Bags of 50 kg, 135 to 170 mm thick, travel on rollers beside a chain guard. A side guide on the guard keeps them in their lane.

- Datum: the guide's infeed end, the guard's top face, and a row of M5 screws in that face at 20, 470 and 870 mm along.
- Roller tops are 64 mm below the guard's top.
- The lane's edge must be adjustable from 74 to 104 mm inward of the screw row.
- There is room from 30 mm before the datum to 990 mm after it.
- A bag pushes sideways with up to 200 N over a 200 mm length, up to 60 mm above the guard.
- An M12×1 photocell looks across the lane 930 mm along, at 21 or 58 mm height to suit the bag.
- 60 a year, dusty room.

Adjustment and bag height shape this guide. It is an angle folded from 3 mm S235, 975 mm long, with one bend.

The thickest bag stands 170 − 64 = 106 mm above the guard, so the upright face is 130 mm high and the bag cannot roll over it. A push of 200 N at 60 mm bends the sheet with 12 N m. Over a 200 mm width that is 40 MPa.

The foot lies on the guard and reaches 115 mm outward from the lane's face. Three cross slots, 5.5 mm wide with 30 mm between end centres, let the face stand anywhere from 74 to 104 mm from the screws. About 8 mm of sheet remains behind each slot.

Two holes, 21 and 58 mm above the foot, are for the photocell, the lower one for thin bags. Both are tapped M12×1 from 11 mm core holes; the program draws them at the thread's outside diameter of 12 mm. In 3 mm sheet the thread is only three turns long, so the cell also needs a lock nut. In a plain hole that single nut would have nothing to pull against, and a second one on the lane's side would stand in the way of the bags.

CAD program (CadQuery, mm):

```python
"""Long far guide.

x runs from the infeed end, y outward from the lane's face and z up from the guard's top.
The brief's screw row lies at y = 74 to 104, as the guide is set.
"""

import cadquery as cq

GUARD_T = 2
FLAT_WIDTH = 750
FLAT_TOP = 545
FLAT_GUARD = (60, 350, 650, 1100, 1500)
LANE_Y = 410
LANE_W = 470
GUIDE_T = 3
FAR_TRAVEL = (-25, 5)
FAR_GUIDE = (630, 1605)
FAR_GUIDE_H = 130
FAR_CELL = (1560, 568)
SPARE_CELL_Z = 605
CLEAR = {5: 5.5}

FAR_LANE = LANE_Y + LANE_W / 2


def make_far_guide(x0, x1):
    length = x1 - x0
    width = FLAT_WIDTH + 10 - FAR_LANE

    # Sheet bent with an inside radius equal to its thickness
    guide = (
        cq.Workplane("YZ")
        .polyline([
            (0, FAR_GUIDE_H),
            (0, 0),
            (width, 0),
            (width, GUIDE_T),
            (GUIDE_T, GUIDE_T),
            (GUIDE_T, FAR_GUIDE_H),
        ])
        .close()
        .extrude(length)
    )
    guide = guide.edges("|X and <Y and <Z").fillet(2 * GUIDE_T)
    guide = guide.edges(cq.selectors.NearestToPointSelector((length / 2, GUIDE_T, GUIDE_T))).fillet(GUIDE_T)

    screw_y = FLAT_WIDTH - 26 - FAR_LANE - sum(FAR_TRAVEL) / 2
    slots = (
        cq.Workplane("XY")
        .pushPoints([(x - x0, screw_y) for x in FLAT_GUARD if x0 < x < x1])
        .slot2D(FAR_TRAVEL[1] - FAR_TRAVEL[0] + CLEAR[5], CLEAR[5], 90)
        .extrude(GUIDE_T)
    )

    # both tapped M12x1 from 11 mm cores, drawn at the thread's outside; the lower one is for thin bags
    cells = (
        cq.Workplane("XZ")
        .pushPoints([(FAR_CELL[0] - x0, z - FLAT_TOP - GUARD_T) for z in (FAR_CELL[1], SPARE_CELL_Z)])
        .circle(12 / 2)
        .extrude(-GUIDE_T)
    )
    return guide.cut(slots).cut(cells)


result = make_far_guide(*FAR_GUIDE)
```
